We need a round cap for the middle of the robot's shield, to cover the joint where its ornaments meet. Take the front of the disc at its centre as zero, positive forward.

The disc falls away from there as a cone, 8 mm over a 46 mm radius. Its centre hole is 3.1 mm and 4.8 mm deep. A vertical spine, 1.7 mm thick and about 12 to 17 mm wide here, lies on the disc, with an 8 mm hole round the centre. Two rails stand on the spine, about 3.3 to 5.9 mm either side of the centre line. They begin 11 mm above and below the centre and are 4 mm high there. Side ornaments come in to 15.5 mm from the centre. The cap carries no load, and a child shouldn't be able to pick it off. 50,000 a year.

The cap is a hollow cone in red ABS, which needs no paint. It is about 24 mm across where it meets the spine, inside the ornaments' 15.5 mm, and rises to 6.7 mm. Side and front are about 2 mm thick.

Its rim is cut to the cone's slope and rests on the spine. The rails begin at 11 mm, just under the rim's edge, so four notches in the rim clear them, two above and two below.

A centre peg, 3.6 mm thick inside the cap, steps down to 3 mm and goes 4.3 mm into the disc, where it is cemented. A solid peg would be twice as thick as the 1.8 mm face it stands on, and would leave a sink mark in the middle of the front. So the peg is cored from its tip with a 1.6 mm hole that ends 1.8 mm behind the front; this leaves walls of 1.1 mm inside the cap, 60% of the face's thickness and the usual limit against sink marks, and 0.7 mm in the disc.

The sides are steep, at 14°, and the rim leaves a fingernail little to catch. It is wider than the spine, so a plain rim would hang 1.7 mm above the disc to the left and right, and a fingernail would get under it. Beside the spine the rim therefore reaches 1.5 mm further back, to 0.2 mm from the disc. These deeper parts stand about 0.7 mm clear of the spine's edges. The spine is wider above the centre than below, so the cap seats only one way up. Fourteen shallow grooves, 0.6 mm deep, decorate the front.

The model, in FreeCAD:

```python
"""Shield hub. Forward is -y and z points up; the brief's zero, the disc's front at its centre, lies at y = -49.3."""

import FreeCAD as App
import Part
from FreeCAD import Vector
from math import copysign, cos, radians, sin, tan

WALL = 1.8
DRAFT = 1
PIN_DRAFT = 0.6
PEG = 3
SHIELD_R = 46
SHIELD_RIM = -39.5
SHIELD_CONE = 8
HUB_D, HUB_Y = 24, -56
RIM_GAP, PEG_CORE = 0.2, 1.6  # from the rim to the disc, beside the spine; the hole that keeps the front from sinking
SPINE_ROOM = [(-6.2, -14), (6.2, -14), (9.3, 14), (-9.3, 14)]  # the spine is wider above than below


def rect(u0, u1, v0, v1):
    return [(u0, v0), (u1, v0), (u1, v1), (u0, v1)]


def polar(centre, radius, angle):
    return centre[0] + radius * cos(radians(angle)), centre[1] + radius * sin(radians(angle))


def sketch(level, outline, inset=0):
    """The corners of the counterclockwise (x, z) outline at y = level, drawn in by inset."""
    spots = [Vector(u, v, 0) for u, v in outline]
    corners = []
    for k, spot in enumerate(spots):
        into = (spot - spots[k - 1]).normalize()
        out = (spots[(k + 1) % len(spots)] - spot).normalize()
        inward = Vector(0, 0, 1).cross(into + out) * (1 / (1 + into.dot(out)))
        corner = spot + inward * inset
        corners.append(Vector(corner.x, level, corner.y))
    return corners


def polygon(corners):
    return Part.Face(Part.makePolygon(corners + corners[:1]))


def prism(outline, start, end, angle=DRAFT):
    """The outline carried along y from start to end, narrowing by the draft angle on its way."""
    foot = sketch(start, outline)
    top = sketch(end, outline, abs(end - start) * tan(radians(angle)))
    sides = [polygon([foot[k - 1], foot[k], top[k], top[k - 1]]) for k in range(len(foot))]
    return Part.makeSolid(Part.makeShell([polygon(foot), polygon(top)] + sides))


def cone(d, start, end, angle=PIN_DRAFT):
    foot, way, length = Vector(0, start, 0), Vector(0, copysign(1, end - start), 0), abs(end - start)
    if not angle:
        return Part.makeCylinder(d / 2, length, foot, way)
    return Part.makeCone(d / 2, d / 2 - length * tan(radians(angle)), length, foot, way)


def slab(outline, start, end):
    """A straight prism: a detail too low to need draft."""
    return polygon(sketch(start, outline)).extrude(Vector(0, end - start, 0))


def dish(w):
    """The solid cone whose face lies w in front of the disc's back."""
    return Part.makeCone(0, SHIELD_R, SHIELD_CONE, Vector(0, SHIELD_RIM - SHIELD_CONE - w, 0), Vector(0, 1, 0))


hub = cone(HUB_D + 1.5, -46, HUB_Y, 14).cut(dish(WALL + RIM_GAP)).cut(cone(HUB_D - 2.5, -46, HUB_Y + WALL, 14))
hub = hub.cut(prism(SPINE_ROOM, -46, -52).common(dish(WALL + 1.7)))  # here the rim rests on the spine
slot = prism(rect(2.7, 6.5, -20, 20), -40, -53.8)
hub = hub.cut(slot).cut(slot.mirror(Vector(0, 0, 0), Vector(1, 0, 0)))
hub = hub.fuse(cone(PEG + 0.6, HUB_Y + 1, -49.6))
hub = hub.fuse(cone(PEG, -49.6, -45, 0)).removeSplitter()
hub = hub.cut(cone(PEG_CORE, -45, HUB_Y + WALL))
for k in range(14):
    outline = [polar((0, 0), r, 360 * k / 14 + a) for r, a in ((6, -5), (9, -4), (9, 4), (6, 5))]
    hub = hub.cut(slab(outline, HUB_Y - 1, HUB_Y + 0.6))

result = hub.removeSplitter()
Part.show(result)
```
